- Foot of a mini crane's welded column, bolted down on its turntable.
- Everything is measured from the slew axis, x rearward.
- Two 8 mm cheeks stand on it from x = −213 to 310, inner faces at y = ±76.5. Flanges outside them reach y = ±112.
- Below it is a 20 mm turntable on a 380 mm ring. Threads: four M12 in the ring at x = ±169, y = ±45, through the turntable, and four M16 in the turntable at x = ±100, y = ±45.
- The boom leans forward: up to 20 kN m of overturning.
- The bolts must be reachable between the cheeks.
- Outdoor use, 150 a year.

The outline follows what stands on it: 523 × 224 mm, so the cheeks can be welded along their whole feet. The eight bolts lie between the cheeks, in 13.5 and 17.5 mm holes.

Thickness comes from the rear bolts. If the column tips about the ring's front edge and the bolts share by distance, each rear M12 pulls about 16 kN. It does so 31 mm from a cheek, which bends the plate with 500 N m. Spread over some 80 mm of plate, that is about 260 MPa at 12 mm. At 10 mm it would be about 380 MPa, above the yield of S355.

So it is 12 mm S355, laser-cut and welded into the column. The plate has no opening in the middle.

The part in build123d (millimetres):

```python
"""Column base. x runs rearward from the machine's front axle, so the slew axis lies at x = 920; z = 0 is the underside."""

import math
from build123d import *

CLEAR = {3: 3.4, 4: 4.5, 5: 5.5, 6: 6.6, 8: 9, 10: 11, 12: 13.5, 16: 17.5}  # ISO 273 clearance holes
SLEW_X = 920
RING_PCD = (240, 350)
RING_BOLTS = 12
COLUMN_BASE_T = 12
COLUMN_X = (707, 1230)
COLUMN_Y = 112
CHEEK_IN = 76.5
COLUMN_BOLTS = [(SLEW_X + x, y) for x in (-100, 100) for y in (-45, 45)]


def polar(r, angle):
    return r * math.cos(math.radians(angle)), r * math.sin(math.radians(angle))


def closed_face(bits):
    """A face from corners in order; each is a point, a bevel's two ends, or an arc's three points."""
    edges = []
    for bit, following in zip(bits, bits[1:] + bits[:1]):
        if len(bit) > 1:
            edges.append(Edge.make_three_point_arc(*bit) if len(bit) == 3 else Edge.make_line(*bit))
        if (bit[-1] - following[0]).length > 1e-5:
            edges.append(Edge.make_line(bit[-1], following[0]))
    return Face(Wire(edges))


def cornered(points, radii):
    bits = []
    for k, (corner, r) in enumerate(zip(points, radii)):
        u, v = (points[k - 1] - corner).normalized(), (points[(k + 1) % len(points)] - corner).normalized()
        half = math.radians(u.get_angle(v)) / 2
        back = r / math.tan(half) if r > 0 else -r
        crown = [corner + (u + v).normalized() * (r / math.sin(half) - r)] if r > 0 else []
        bits.append([corner + u * back, *crown, corner + v * back] if r else [corner])
    return closed_face(bits)


def outline(points):
    """A polygon. A point's third number rounds that corner, or bevels it if it is negative."""
    return cornered([Vector(*p[:2]) for p in points], [p[2] if len(p) > 2 else 0 for p in points])


def rectangle(x0, x1, y0, y1, r=0):
    return outline([(x0, y0, r), (x1, y0, r), (x1, y1, r), (x0, y1, r)])


def bolt_circle(pcd, count, first=0, centre=(0, 0)):
    return [(centre[0] + x, centre[1] + y) for x, y in (polar(pcd / 2, first + 360 * k / count) for k in range(count))]


def holes(d, *spots):
    with Locations(*spots):
        Circle(d / 2, mode=Mode.SUBTRACT)


def ring_bolts(under_column):
    return [p for p in bolt_circle(RING_PCD[1], RING_BOLTS, 15, (SLEW_X, 0)) if (abs(p[1]) < CHEEK_IN) == under_column]


with BuildPart() as plate:
    with BuildSketch():
        add(rectangle(*COLUMN_X, -COLUMN_Y, COLUMN_Y, 4))
        holes(CLEAR[12], *ring_bolts(True))
        holes(CLEAR[16], *COLUMN_BOLTS)
    extrude(amount=COLUMN_BASE_T)

result = plate.part
```
